This upright plate joins a mining robot's right track drive, boom gearing and side frame. Positions are (forward, up) in mm from the lower gear shaft.

- Bearing flanges outside at (0, 0) and (0, 160): 48 spigots, M6 at ±35 fore and aft. These shafts mesh.
- Track drive at (−255, 40): 52 gearmotor inside, bearing housing outside, with 26 spigots 2.5 and 2 long. Motor: four M5 on a 40 circle, the first straight forward; housing: four M5 on 63, at 45° to them, under its 76 flange.
- Outside tubes and roller block, M6: (−189, −76), (−165, −76), (83, −76), (107, −76), (−177, 62), (95, 62), (−105, 101), (95, 101), (−275, 110), (−61, 92), (−61, 110).
- Cross members inside, M6: (−240, 110), (−240, −87.5), (45, −87.5).
- Stop pin, M6: (0, 72). Converter, M4: (−297, −59), (−297, 17).
- Loads: 1.3 kN between the shafts; 20 N·m from the motor, at which the track belt pulls with at least 440 N, 75 mm outside the plate.
- One a year.

Everything hangs on the 160 mm between the two gear shafts, because it sets how the teeth mesh. The blank is laser-cut from 6061-T6 plate with its bolt holes, and the shaft and motor seats are then bored in one set-up.

The plate is 5 mm thick. One 26 mm bore centres both the motor and the housing, as their spigots take 2.5 + 2 = 4.5 mm of it. At the 48 mm seats, 1.3 kN presses with 1,300 / (48 × 5) = 5.4 MPa. The belt loads the plate more, as it bends it with 440 N × 75 mm = 33 N·m. If a strip only as wide as the housing's 76 mm flange took all of that, it would see 33,000 / (76 × 5² / 6) = 104 MPa. 6061-T6 yields at about 240 MPa, which leaves as much again for the belt's tension at rest.

The housing's flange covers the motor screws, so their holes are countersunk from outside, 2.9 mm deep. The housing's own four holes are 6.4 mm, for clinch nuts, since the motor leaves no room for a spanner behind them.

The outline follows the bolt groups, 429 mm long and 299 mm high. An 84 × 128 mm window between the rear tube and the gear shafts saves about 0.14 kg.

The part in build123d (millimetres):

```python
"""Right frame plate. x runs forward and y up (the robot's y and z), with the lower gear shaft at (205, 160); z = 0 is the inside face."""

import math
from build123d import *

LEFT, RIGHT = -1, 1
SIDES = (LEFT, RIGHT)
CLEAR = {2: 2.4, 3: 3.4, 4: 4.5, 5: 5.5, 6: 6.6, 8: 9.0}  # ISO 273 medium
SINK = {4: 8.96, 5: 11.2, 6: 13.44}  # ISO 10642 heads
CLINCH_HOLE = {4: 5.4, 5: 6.4}
DRIVE_AT = {LEFT: (32, 299), RIGHT: (-50, 200)}  # staggered, so that the two gearmotors pass each other
RETURN_BLOCK_Y = 144
PLATE_T = 5
BEAM_Z = 261
POST_BOLT_Z = 84
POST_BOLT_Y = 12
REAR_POST_Y, MID_POST_Y = 28, 300
POST_TOP_BOLT_Z = 222
BEAM_BOLT_Y = (100, MID_POST_Y)
RETURN_BOLTS = [(RETURN_BLOCK_Y, BEAM_Z + way * 9) for way in SIDES]
CROSS_UPPER, CROSS_LOWER, CROSS_FRONT = (-35, 270), (-35, 72.5), (250, 72.5)
STUB_BOLT_Y = (CROSS_UPPER[0], -70)
PLATE_BOTTOM = 55
MOTOR_PILOT_D = 26
MOTOR_PCD = 40
HOUSING_PCD = 63
MODULE = 2.5
PINION_TEETH = 20
SECTOR_TEETH = 108
PIVOT_Y, PINION_Z = 205, 160
PIVOT_Z = PINION_Z + MODULE * (PINION_TEETH + SECTOR_TEETH) / 2
FLANGE_SPIGOT_D = 48
FLANGE_BOLT = 35
STOP_R = 88
CONVERTER_AT, CONVERTER_BOLT = (-92, 139), 38  # (y, z) on the right frame plate


def polar(r, angle, centre=(0, 0)):
    return centre[0] + r * math.cos(math.radians(angle)), centre[1] + r * math.sin(math.radians(angle))


def circle_of(diameter, count=4, start=45, centre=(0, 0)):
    return [polar(diameter / 2, start + 360 * k / count, centre) for k in range(count)]


def outline(points, radius=0):
    """A polygon, its corners rounded."""
    with BuildSketch() as sketch:
        Polygon(*points, align=None)
        if radius:
            fillet(sketch.vertices(), radius)
    return sketch.sketch


def facing(origin, direction):
    return Plane(origin, z_dir=direction)


def post_foot_holes(y):
    return [(y - POST_BOLT_Y, POST_BOLT_Z), (y + POST_BOLT_Y, POST_BOLT_Z)]


FLANGE_HOLES = [(PIVOT_Y + way * FLANGE_BOLT, z) for z in (PINION_Z, PIVOT_Z) for way in SIDES]
PLATE_HOLES = (post_foot_holes(REAR_POST_Y) + post_foot_holes(MID_POST_Y) + [(REAR_POST_Y, POST_TOP_BOLT_Z), (MID_POST_Y, POST_TOP_BOLT_Z)]
               + [(y, BEAM_Z) for y in BEAM_BOLT_Y] + [(y, CROSS_UPPER[1]) for y in STUB_BOLT_Y] + [CROSS_LOWER, CROSS_FRONT] + FLANGE_HOLES)
PITCH_STOP_AT, TORQUE_PIN_AT = (PIVOT_Y, PIVOT_Z - STOP_R), (MID_POST_Y, PINION_Z)
PLATE_FRONT = [(MID_POST_Y + 25, PLATE_BOTTOM), (MID_POST_Y + 25, 281), (PIVOT_Y + 70, 281), (PIVOT_Y + 45, PIVOT_Z + 34)]
PLATE_REAR = {LEFT: [(PIVOT_Y - 45, PIVOT_Z + 34), (PIVOT_Y - 70, 281), (92, 281), (70, 338), (-6, 338), (-14, 284), (-84, 284), (-84, 255), (2, 255), (2, 92), (-50, 92), (-50, PLATE_BOTTOM)],
              RIGHT: [(PIVOT_Y - 15, PIVOT_Z + 34), (PIVOT_Y - 45, PIVOT_Z + 6), (PIVOT_Y - 45, 284), (-84, 284), (-104, 200), (-104, 94), (-50, 94), (-50, PLATE_BOTTOM)]}
PLATE_WINDOW = [(64, 100), (148, 100), (148, 228), (64, 228)]
CONVERTER_BOLTS = [(CONVERTER_AT[0], CONVERTER_AT[1] + way * CONVERTER_BOLT) for way in SIDES]


def frame_plate_blank(side):
    """What the laser cuts; the bores, the gearmotor's countersunk holes and those of the clinch nuts are machined."""
    with BuildSketch() as sketch:
        add(outline(PLATE_FRONT + PLATE_REAR[side], 8))
        add(outline(PLATE_WINDOW, 12), mode=Mode.SUBTRACT)
        with Locations(*PLATE_HOLES, PITCH_STOP_AT, *([TORQUE_PIN_AT] if side == LEFT else RETURN_BOLTS)):
            Circle(CLEAR[6] / 2, mode=Mode.SUBTRACT)
        if side == RIGHT:
            with Locations(*CONVERTER_BOLTS):
                Circle(CLEAR[4] / 2, mode=Mode.SUBTRACT)
    return sketch.sketch


side = RIGHT

outer = PLATE_T if side == RIGHT else 0
with BuildPart() as piece:
    extrude(frame_plate_blank(side), PLATE_T, dir=(0, 0, 1))
    with Locations((PIVOT_Y, PINION_Z), (PIVOT_Y, PIVOT_Z)):
        Hole(FLANGE_SPIGOT_D / 2)
    with Locations(DRIVE_AT[side]):
        Hole(MOTOR_PILOT_D / 2)
    with Locations(*circle_of(HOUSING_PCD, centre=DRIVE_AT[side])):
        Hole(CLINCH_HOLE[5] / 2)
    with Locations(*[facing((y, z, outer), (0, 0, side)) for y, z in circle_of(MOTOR_PCD, start=0, centre=DRIVE_AT[side])]):
        CounterSinkHole(CLEAR[5] / 2, SINK[5] / 2, counter_sink_angle=90)

result = piece.part
```
